The elbow leads a servo motor's wires up from a swivel and forward to a plug. Heights are from the top of the fixed base, other distances from the pivot's axis.

- Base: 7.5 mm high, bore 15.1 mm, with a 19.6 mm seat for a 3 mm O-ring. Below it is an 18.4 mm hole. Its stop tab is 15° wide, from radius 11.5 to 15.3 mm and 1.9 mm high. At mid-travel its middle lies 66° anticlockwise from straight ahead, seen from above. Travel: at least 270°.
- Hood: 27 mm wide, round at the back. It meets the elbow 24.8 mm up and on an upright face about 5 mm ahead, joined by a 9 mm radius. Two M3 screws, 4.4 mm behind and 20 mm apart, pull it straight down, reaching 5.9 mm in. A rubber strip 1 x 1.45 mm seals the seam.
- Wires: two looms in a 9.4 mm silicone sleeve, twisting as the elbow turns.
- Loads: 5 Nm at the stop, 100 N down at 40.8 mm ahead.
- IP67; 20,000 a year.

The wires need a smooth, open path, so the elbow is a hollow shell on a hollow pivot. Die-cast zinc gives its thin walls and seal groove in one shot, with a slide from the front for the groove's upright part. The wedge in front would trap that slide if it also filled the gap behind the wedge, so two more slides form this gap from the sides. The pivot is then turned, the screw holes are tapped and the part is plated.

The pivot is 15 mm across and 10.5 mm long, so it passes the base and takes a snap ring beneath. Its bore holds the sleeve, and a ramp above leads the wires past the sill under the seal. At the snap-ring groove, 14.4 mm across, 100 N x 40.8 mm gives at most 4,080 / 240 mm³ = 17 MPa.

A lug 35° wide meets the base's tab and leaves 360 - 35 - 15 = 310° of travel.

The groove is 1.1 mm deep, so the strip stands 0.35 mm proud and is squeezed by 24%. The screws only pull down, which wouldn't load the upright seal. A wedge in front, sloped at 14°, therefore draws the hood back as it comes down.

The part in CadQuery (millimetres):

```python
"""Elbow.

z = 0 is the axis of the plug's barrel, 18.3 mm above the top of the fixed base.
X runs rearward from the pivot's axis; the hood's nose lies toward -X."""

import cadquery as cq
from math import cos, radians, sin, sqrt, tan

PAD_TOP = 31.2
BARREL_Z = 57
BASE_H = 7.5
BASE_NECK = 22.6
TAB_ANGLE = 246
TAB_ARC = 15
SWIVEL = 310
PIVOT_D = 15
PIVOT_L = 10.5
PIVOT_BORE = 9
SLEEVE_D = 8
SILL_RAMP = 1.6  # leads the wires from the sleeve past the sill
SNAP_GROOVE = 14.4
SNAP_T = 1.2
SNAP_PLAY = 0.15
SHELL_W, SHELL_EAVE, SHELL_BOTTOM, SHELL_R = 27, 13.2, -16.2, 3.2
NOSE_X = -24.5
NOSE_L = 15
ELBOW_BACK = 0.5
SEAM_X, SEAM_TOP, SEAM_R, SHELF_Z = -5.2, 6.5, 9, SHELL_BOTTOM - 0.2
HOOD_SCREW = (4.4, 10)
ROOM_R, ROOM_FLOOR, WELL_FLOOR, SILL_X, ELBOW_THREAD = 9.6, -10.2, -14.5, -3.2, 7
SEAL_DEPTH = 1.1
SEAL_GROOVE = 1.6
SEAL_LIP = 0.7
CLEAT_X, CLEAT_L, CLEAT_W, CLEAT_H, CLEAT_SLOPE = -7.4, 3.2, 7, 3, 14  # a wedge that draws the hood's chin onto the seal
FOOT_Z = PAD_TOP + BASE_H - BARREL_Z


def polar(r, angle):
    return r * cos(radians(angle)), r * sin(radians(angle))


def turned(*corners):
    """A solid turned about Z, from the (diameter, z) corners of half its section."""
    return cq.Workplane("XZ").polyline([(d / 2, z) for d, z in corners]).close().revolve(360, (0, 0), (0, 1))


def sector(r0, r1, middle, arc, z, height):
    a0, a1 = middle - arc / 2, middle + arc / 2
    return (
        cq.Workplane("XY", origin=(0, 0, z))
        .moveTo(*polar(r0, a0))
        .lineTo(*polar(r1, a0))
        .threePointArc(polar(r1, middle), polar(r1, a1))
        .lineTo(*polar(r0, a1))
        .threePointArc(polar(r0, middle), polar(r0, a0))
        .close()
        .extrude(height)
    )


def tapped(depth, d=3, core=2.5):
    """A blind tapped hole, down from z = 0."""
    drilled = depth + 3 * (d - core)
    return turned((0, 0), (d, 0), (d, -depth), (core, -depth), (core, -drilled), (0, -drilled - 0.3 * core))


def shell():
    """Straight behind the nose, then round about an upright axis at x = ELBOW_BACK.

    Its sides lean in from the barrel's axis."""
    w, lean = SHELL_W / 2, tan(radians(1))
    side = [(w + SHELL_BOTTOM * lean, SHELL_BOTTOM), (w, 0), (w - SHELL_EAVE * lean, SHELL_EAVE)]
    other_side = [(-y, z) for y, z in side]
    plane = cq.Workplane("YZ", origin=(ELBOW_BACK, 0, 0))
    straight = plane.polyline(side + other_side[::-1]).close().extrude(NOSE_X + NOSE_L - ELBOW_BACK)
    bend = (
        plane.polyline([(0, SHELL_BOTTOM), *other_side, (0, SHELL_EAVE)])
        .close()
        .revolve(180, (0, 0), (0, 1))
    )
    return straight.union(bend).edges("<Z and (not <X)").fillet(SHELL_R)


def below_seam(lift=0):
    """The elbow's side of the curved seam."""
    x, top = SEAM_X - lift, SEAM_TOP + lift
    return (
        cq.Workplane("XZ", origin=(0, 30, 0))
        .polyline([(-30, -40), (30, -40), (30, top), (x + 0.2, top), (x - 0.3, SHELF_Z), (-30, SHELF_Z)])
        .close()
        .extrude(60)
        .edges(cq.selectors.NearestToPointSelector((x + 0.2, 0, top)))
        .fillet(SEAM_R + lift)
    )


def screw_bosses(shrink=0):
    x, y = HOOD_SCREW
    left, right = (
        cq.Workplane(obj=cq.Solid.makeCone(4.9 - shrink, 4.2 - shrink, 40, cq.Vector(x, side * y, -20)))
        for side in (1, -1)
    )
    return left.union(right)


def elbow_room(grow=0):
    """The room for the wires, between the screw bosses."""
    width = 2 * (ROOM_R + grow)
    return (
        cq.Workplane("XY", origin=(-10, 0, ROOM_FLOOR - grow))
        .slot2D(20 + width, width)
        .extrude(30, taper=-1)
        .faces("<Z")
        .edges()
        .fillet(3 + grow)
        .cut(screw_bosses(grow))
    )


def seal_band(width, proud):
    """A band along the middle of the seal's groove, from its floor to beyond the seam."""
    middle = SEAL_LIP + SEAL_GROOVE / 2
    return (
        elbow_room(middle + width / 2)
        .intersect(below_seam(proud))
        .cut(below_seam(-SEAL_DEPTH))
        .cut(elbow_room(middle - width / 2))
    )


def elbow_well():
    """Deepens the room behind the groove's sill."""
    r = ROOM_R - 0.3
    y = sqrt(r**2 - SILL_X**2)
    return (
        cq.Workplane("XY", origin=(0, 0, WELL_FLOOR))
        .moveTo(SILL_X, -y)
        .threePointArc((r, 0), (SILL_X, y))
        .close()
        .extrude(ROOM_FLOOR - WELL_FLOOR + 3, taper=-1)
        .cut(screw_bosses())
    )


def cleat():
    """Stands on the elbow's shelf; the hood's chin rides down its sloping back."""
    top = SHELF_Z + CLEAT_H
    return (
        cq.Workplane("XZ", origin=(0, CLEAT_W / 2, 0))
        .polyline([(CLEAT_X - CLEAT_L, SHELF_Z), (CLEAT_X, SHELF_Z),
                   (CLEAT_X - CLEAT_H * tan(radians(CLEAT_SLOPE)), top), (CLEAT_X - CLEAT_L + 0.2, top)])
        .close()
        .extrude(CLEAT_W)
    )


SNAP_Z = FOOT_Z - BASE_H - SNAP_PLAY  # top of the snap ring's groove


def pivot_bore():
    """The sleeve's seat, and the ramp under the sill."""
    end, top = FOOT_Z - PIVOT_L, WELL_FLOOR + SILL_RAMP
    return turned((0, end), (PIVOT_BORE + 0.5, end), (PIVOT_BORE, WELL_FLOOR), (SLEEVE_D, WELL_FLOOR),
                  (-2 * SILL_X - 0.2, top), (0, top))


def elbow_casting():
    end = FOOT_Z - PIVOT_L
    pivot = turned((0, end), (PIVOT_D - 1, end), (PIVOT_D, end + 0.5), (PIVOT_D, SNAP_Z - SNAP_T - 0.1),
                   (SNAP_GROOVE, SNAP_Z - SNAP_T - 0.1), (SNAP_GROOVE, SNAP_Z), (PIVOT_D, SNAP_Z), (PIVOT_D, FOOT_Z),
                   (BASE_NECK, FOOT_Z), (BASE_NECK + 0.2, SHELL_BOTTOM + 2), (0, SHELL_BOTTOM + 2))
    stop_lug = sector(10, 13.2, TAB_ANGLE - 180, 360 - SWIVEL - TAB_ARC, FOOT_Z, 4.7)
    return (
        shell()
        .union(pivot)
        .union(stop_lug)
        .intersect(below_seam())
        .union(cleat())
        .cut(elbow_room())
        .cut(elbow_well())
        .cut(seal_band(SEAL_GROOVE, 1))
        .cut(pivot_bore())
    )


part = elbow_casting()
hole = tapped(ELBOW_THREAD)
for y in (-HOOD_SCREW[1], HOOD_SCREW[1]):
    part = part.cut(hole.translate((HOOD_SCREW[0], y, SEAM_TOP)))

result = part
```
